Two antennas at the tail of a quadcopter need one holder. Datum: the axis of the 5 mm tail standoff, at floor level; x to the left, y aft, z up, in mm.

- The video unit in front is 14 high and 28 wide, and its back is at y = -7. The deck's underside is at z = 21.5.
- The video antenna's stem is 5 across and passes through (-6.8, 0, 16.55). It points aft, 8 degrees down and 14 degrees to the left. Measured along the stem from that point, a groove 2 wide and 4 across is centred 4 before it, and a thicker collar begins 6.5 after it.
- The radio antenna's hub, of soft PVC, 2 across and 4 long, lies crosswise at (0.5, -5, 16.35).
- Both antennas must come out by hand, and the holder must not turn on the standoff.
- It gets no screws of its own.
- The antennas weigh just over 3 g; crashes are the real load.
- 400 a year, with no flexible material.

The stem's compound angle rules out simple machining, and 400 a year doesn't pay for a mould. Powder-printed PA12 gives the angle for free and is springy enough for a catch.

A ring, 5.6 mm tall with a 5.2 mm bore, slips over the standoff. From it a 3 mm wide pillar rises to 0.1 mm under the deck, with a foot on top of the video unit, so the holder is trapped between the two. A 12 mm wide lip hangs down behind the unit and stops it turning.

The video antenna slides into a tube of 5.2 mm bore that ends at its collar. Two slits free a 9 mm tongue in the tube's wall, and its barb drops 0.35 mm into the stem's groove. The tongue is curved like the tube, so its inner edges lie 0.91 mm from its neutral axis, more than half the 1.4 mm wall. With about 8 mm of lever, they strain 3 × 0.91 × 0.35 / 8² = 1.5 % on the way in, which PA12 stands repeatedly.

The radio antenna's 2 mm hub presses into a 1.8 mm seat.

CAD program (CadQuery, mm):

```python
"""Antenna holder. Its origin lies on the tail standoff's axis, 12.95 above the floor; TAIL_POST, STEM_AT and DIPOLE_AT are places on the craft, with heights from the ground. Its pillar stands between video unit and deck, and its lip on the unit's back keeps it from turning."""

import math
import cadquery as cq

PLATE, ARM_T = 2.5, 6
HEAD_H = 1.65  # the craft stands on its M3 button heads
NUT_H = 1.5
POST_D = 5
POST_L = 20
TAIL_POST = (0, 69)
Z_BOTTOM = HEAD_H
Z_ARM = Z_BOTTOM + PLATE
Z_MID = Z_ARM + ARM_T
Z_FLOOR = Z_MID + PLATE
Z_POST = Z_FLOOR + NUT_H
Z_TOP = Z_POST + POST_L
FIT = 0.2  # what a sliding hole is drawn over size, and the radio antenna's seat under size
VTX_Y = 47
VTX_SIZE = (28, 30, 14)
STEM_AT, STEM_YAW, STEM_DROOP, STEM_D, STEM_BACK = (-6.8, TAIL_POST[1], 29.2), 14, 8, 5, 9
GROOVE_AT = -4
GROOVE_W = 2
HEAD_FROM = 8
HOLDER_Z, RING_TALL, HOLDER_WALL, HOLDER_PLAY = 25.6, 5.6, 1.4, 0.1
SOCKET_FROM, SOCKET_TO = -5, HEAD_FROM - 1.5  # along the stem
TONGUE_W, TONGUE_L, TONGUE_SLIT, BARB = 2.4, 9, 0.6, 0.35
PILLAR_W, PILLAR_FOOT, LIP_W, LIP_H = 3, 2, 12, 3
DIPOLE_AT = (0.5, 64, 29)
DIPOLE_HUB = (2, 4)

yaw, droop = math.radians(STEM_YAW), math.radians(STEM_DROOP)
STEM_WAY = (math.cos(droop) * math.sin(yaw), math.cos(droop) * math.cos(yaw), -math.sin(droop))

origin = cq.Vector(*TAIL_POST, HOLDER_Z)
stem = cq.Plane(origin=cq.Vector(STEM_AT) - origin, xDir=(-math.cos(yaw), math.sin(yaw), 0), normal=STEM_WAY)
dipole = cq.Vector(DIPOLE_AT) - origin
back = VTX_Y + VTX_SIZE[1] / 2 + HOLDER_PLAY - origin.y
seat = Z_FLOOR + VTX_SIZE[2] - origin.z
top = Z_TOP - HOLDER_PLAY - origin.z
bore, tip = (STEM_D + FIT) / 2, STEM_D / 2 - BARB

pillar = (
    cq.Workplane("YZ", origin=(dipole.x, 0, 0))
    .polyline([
        (back, 0),
        (-POST_D / 2, 0),
        (-POST_D / 2, top),
        (back - PILLAR_FOOT, top),
        (back - PILLAR_FOOT, seat),
        (back, seat),
    ])
    .close()
    .extrude(PILLAR_W / 2, both=True)
)
lip = cq.Workplane("XY").box(LIP_W, HOLDER_WALL, LIP_H).translate(
    (dipole.x, back + HOLDER_WALL / 2, seat - LIP_H / 2)
)
socket = (
    cq.Workplane(stem)
    .workplane(offset=SOCKET_FROM)
    .circle(bore + HOLDER_WALL)
    .extrude(SOCKET_TO - SOCKET_FROM)
)
post_hole = cq.Workplane("XY").circle((POST_D + FIT) / 2).extrude(2 * RING_TALL, both=True)
stem_hole = cq.Workplane(stem).circle(bore).extrude(STEM_BACK, both=True)

# Two slits free a tongue, whose barb drops into the stem's groove
slits = (
    cq.Workplane(stem)
    .workplane(offset=SOCKET_FROM)
    .pushPoints([(bore, side * (TONGUE_W + TONGUE_SLIT) / 2) for side in (1, -1)])
    .rect(2 * bore, TONGUE_SLIT)
    .extrude(TONGUE_L)
)
barb = (
    cq.Workplane("XZ")
    .polyline([
        (bore + 0.5, GROOVE_AT - GROOVE_W / 2),
        (bore, GROOVE_AT - GROOVE_W / 2),
        (tip, GROOVE_AT - GROOVE_W / 4),
        (tip, GROOVE_AT),
        (bore, GROOVE_AT + GROOVE_W / 2),
        (bore + 0.5, GROOVE_AT + GROOVE_W / 2),
    ])
    .close()
    .revolve(40, (0, 0, 0), (0, 1, 0))
    .rotate((0, 0, 0), (0, 0, 1), -20)
    .val()
    .moved(cq.Location(stem))
)
dipole_hole = (
    cq.Workplane("YZ", origin=dipole.toTuple())
    .circle((DIPOLE_HUB[0] - FIT) / 2)
    .extrude(DIPOLE_HUB[1] / 2, both=True)
)

holder = (
    cq.Workplane("XY")
    .circle(POST_D / 2 + HOLDER_WALL)
    .extrude(RING_TALL)
    .union(pillar)
    .union(lip)
    .union(socket)
    .cut(post_hole)
    .cut(stem_hole)
    .cut(slits)
    .union(cq.Workplane(obj=barb))
    .cut(dipole_hole)
)

result = holder
```
